A high-voltage supply of 2.8 kg stands on the thin top of a ceiling unit. This part backs the top from below, so that the sheet doesn't flex under the supply when the unit is carried or stood on end.

Requirements, with the supply's centre as datum:
- The top is stainless sheet, 0.91 thick, with 4.5 holes at (±60, ±71), (±101, 0) and (±82, ±53).
- The supply's base is 178 x 122 and 2 thick. It has 4.5 holes at (±82, ±53) and must come off from above.
- The supply's centre of mass is about 50 above the top.
- Below the top there is free room to 120 on one side in y, 105 on the other, and 150 in x.
- From above, only screw heads may show round the supply.
- Dry indoor air, 0 to 40 °C. Keep it light.
- 1,500 a year.

The part has to spread the load of four supply fixings over a wider patch of thin sheet. A flat plate does that. In 5052 aluminium, 2.28 mm thick, it is nearly six times as stiff in bending as the 0.91 mm steel top (2.28³ x 70 against 0.91³ x 193) and weighs 0.22 kg.

It measures 222 x 162 mm, which puts 10 mm of metal beyond the outermost screw centres. The corners are rounded to 5 mm.

The six outer holes are 5.4 mm, for clinch nuts. Screws go in from above, outside the supply's base, and only their heads show. The four inner holes are 4 mm, for clinch studs that rise through the top and the base. The supply then lifts off after four nuts are undone, and nobody has to reach inside the housing.

The plate is laser-cut and deburred, with no bends.

CAD program (FreeCAD, mm):

```python
"""Supply plate. Backs the thin top under the ionizer supply; only the heads of its six screws show."""

import FreeCAD as App
import Part
from FreeCAD import Vector

HEAVY = 2.28
CLINCH_HOLE = 5.4
SUPPLY_STUDS = (164, 106)
SUPPLY_PLATE = (222, 162)
SUPPLY_SCREWS = [(-60, -71), (60, -71), (-60, 71), (60, 71), (-101, 0), (101, 0)]

PLATE_STUDS = [(x * SUPPLY_STUDS[0] / 2, y * SUPPLY_STUDS[1] / 2) for x in (-1, 1) for y in (-1, 1)]


def pierce(shape, places, d):
    holes = [Part.makeCylinder(d / 2, 3 * HEAVY, Vector(x, y, -1.5 * HEAVY)) for x, y in places]
    return shape.cut(holes)


length, width = SUPPLY_PLATE
plate = Part.makeBox(length, width, HEAVY, Vector(-length / 2, -width / 2, -HEAVY))
plate = plate.makeFillet(5, [e for e in plate.Edges if e.BoundBox.ZLength > HEAVY / 2])
plate = pierce(plate, SUPPLY_SCREWS, CLINCH_HOLE)
plate = pierce(plate, PLATE_STUDS, 4)

result = plate
Part.show(result)
```
